Design the upper floor plate of a camera drone. It closes the clamp over four motor arms and carries the electronics. Datum: frame centre, x to starboard, y forward.

- It rests flat on the arms; nothing may stand proud of its underside there.
- M3 screws come up through the arms and must hold in this plate at (±22, ±20.5), (±15.25, ±15.25) and (±10, ±10). The second set runs on upward to carry boards.
- Each arm brings 1.6 N·m from its motor.
- One board sits on a 25.5 mm square turned by 45° about the datum, with M2 screws reachable only from above.
- A video unit centred at y -52 uses squares of 30.5 mm (M3), 25.5 or 20 mm (M2).
- Posts with M3 screws from below: (±15.25, -29.5) and (±16.25, -76.5).
- Motor wires need tying down near the front arms.
- 1,500 a year.

Screws have to hold in a thin, light plate without lifting it off the arms. I rout it from 2.5 mm carbon-fibre epoxy sheet and put the strong threads in steel nuts.

At the four outer places, 4.25 mm holes take press nuts from above. Their flanges bear on the top face, so the screws pull them tighter. At the eight inner places, knurled nuts 1.8 mm high go into 4.95 mm seats cut 2 mm deep from below. They sit flush, 0.2 mm clear of the seat floor, and their screws draw them down on the arms. The 0.5 mm of laminate left above carries no clamping force.

The turned square is tapped M2 straight into the laminate, since the lower plate lies under three of its four holes. These threads are weak and suit one light board that is seldom removed.

The rear squares and the posts get plain clearance holes. Four windows save mass, and two slots of 4.5 x 2.2 mm take cable ties for the wires.

The model, in CadQuery:

```python
"""Rear plate."""

import math
import cadquery as cq

PLATE_T = 2.5
EDGE_CHAMFER = 0.4
M3_CLEAR = 3.2
M2 = 2
M2_CLEAR = 2.2
TIE_SLOT = (4.5, 2.2)
CLAMP = (22, 20.5)
MOTOR = (102, 80.5)
SHORT_POSTS_AT = [(15.25, -29.5), (16.25, -76.5)]
BAY_LARGE, BAY_MIDDLE, BAY_SMALL = 30.5, 25.5, 20
REAR_BAY_Y = -52
ARM_ANGLE = math.degrees(math.atan2(MOTOR[1] - CLAMP[1], MOTOR[0] - CLAMP[0]))
REAR_OUTLINE = [(0, 21.8, 2.8), (4, 18.6, 3.6), (21.5, 30, 7.5), (31.2, 22, 7.5), (19.2, 0, 26), (30.2, -21.3, 6.5), (18, -37.5, 28), (17.3, -62.5, 4),
                (19.7, -66.5, 4), (19.7, -80.5, 3), (0, -83.2, 30)]
REAR_WINDOWS = [
    [(0, -23, 1.5), (7.3, -28.3, 1.5), (0, -36, 1.5)],
    [(0, -51, 1.5), (8.6, -68, 2), (0, -72.3, 3)],
    [(2, -43, 1.1), (12.7, -51.5, 2), (12.2, -59.5, 1.1)],
]
REAR_TIE_AT = (20.2, 8.8)
NUT_SEAT = 4.25
STACK_NUT_SEAT, STACK_SEAT_DEPTH = 4.95, 2  # in the rear plate's underside


def pairs(*places):
    """Starboard places with their twins to port."""
    return [(side * x, y) for x, y in places for side in (1, -1)]


def square(pitch, y=0):
    return pairs((pitch / 2, y + pitch / 2), (pitch / 2, y - pitch / 2))


CLAMPS = pairs(CLAMP, (CLAMP[0], -CLAMP[1]))
SHORT_POSTS = pairs(*SHORT_POSTS_AT)
STACK_PLACES = square(BAY_LARGE) + square(BAY_SMALL)
TURNED_BAY = [(BAY_MIDDLE / math.sqrt(2) * x, BAY_MIDDLE / math.sqrt(2) * y) for x, y in ((1, 0), (0, 1), (-1, 0), (0, -1))]
REAR_HOLES = {M2_CLEAR: square(BAY_MIDDLE, REAR_BAY_Y) + square(BAY_SMALL, REAR_BAY_Y),
              M3_CLEAR: SHORT_POSTS + STACK_PLACES + square(BAY_LARGE, REAR_BAY_Y), NUT_SEAT: CLAMPS}
REAR_TAPPED = TURNED_BAY  # M2: the lower plate lies under three of these holes, so the board is screwed on from above


def rounded(corners):
    """A closed outline through corners (x, y, radius)."""
    outline = cq.Workplane("XY")
    for i, (x, y, r) in enumerate(corners):
        corner = cq.Vector(x, y)
        back = (cq.Vector(*corners[i - 1][:2]) - corner).normalized()
        ahead = (cq.Vector(*corners[(i + 1) % len(corners)][:2]) - corner).normalized()
        half_angle = back.getAngle(ahead) / 2
        reach = r / math.tan(half_angle)
        start = corner + back * reach
        middle = corner + (back + ahead).normalized() * (r / math.sin(half_angle) - r)
        end = corner + ahead * reach
        outline = outline.lineTo(start.x, start.y) if i else outline.moveTo(start.x, start.y)
        outline = outline.threePointArc((middle.x, middle.y), (end.x, end.y))
    return outline.close()


def whole(half):
    """The corners of a symmetric outline from its starboard half."""
    return half + [(-x, y, r) for x, y, r in reversed(half) if x]


def window_corners(halves):
    """One window where the half starts on the centre line, else one on each side."""
    outlines = []
    for half in halves:
        outlines += [whole(half)] if half[0][0] == 0 else [half, [(-x, y, r) for x, y, r in half]]
    return outlines


def windows(halves):
    return [rounded(corners) for corners in window_corners(halves)]


def tie_slots(at, angle):
    return [cq.Workplane("XY").center(side * at[0], at[1]).slot2D(*TIE_SLOT, side * angle) for side in (1, -1)]


def drilled(plate, places, d):
    return plate.faces(">Z").workplane(origin=(0, 0, 0)).pushPoints(places).hole(d)


def routed(outline, cutouts, holes, thickness):
    """A piece of laminate, chamfered round both faces; the windows' edges are broken on the machine."""
    plate = outline.extrude(thickness).faces("<Z or >Z").edges().chamfer(EDGE_CHAMFER)
    for cutout in cutouts:
        plate = plate.cut(cutout.extrude(thickness))
    for d, places in holes.items():
        plate = drilled(plate, places, d)
    return plate


def rear_windows():
    return windows(REAR_WINDOWS) + tie_slots(REAR_TIE_AT, ARM_ANGLE)


plate = routed(rounded(whole(REAR_OUTLINE)), rear_windows(), REAR_HOLES, PLATE_T)
plate = drilled(plate, REAR_TAPPED, M2)
# Seats of the stack nuts
plate = plate.cut(cq.Workplane("XY").pushPoints(STACK_PLACES).circle(STACK_NUT_SEAT / 2).extrude(STACK_SEAT_DEPTH))

result = plate
```
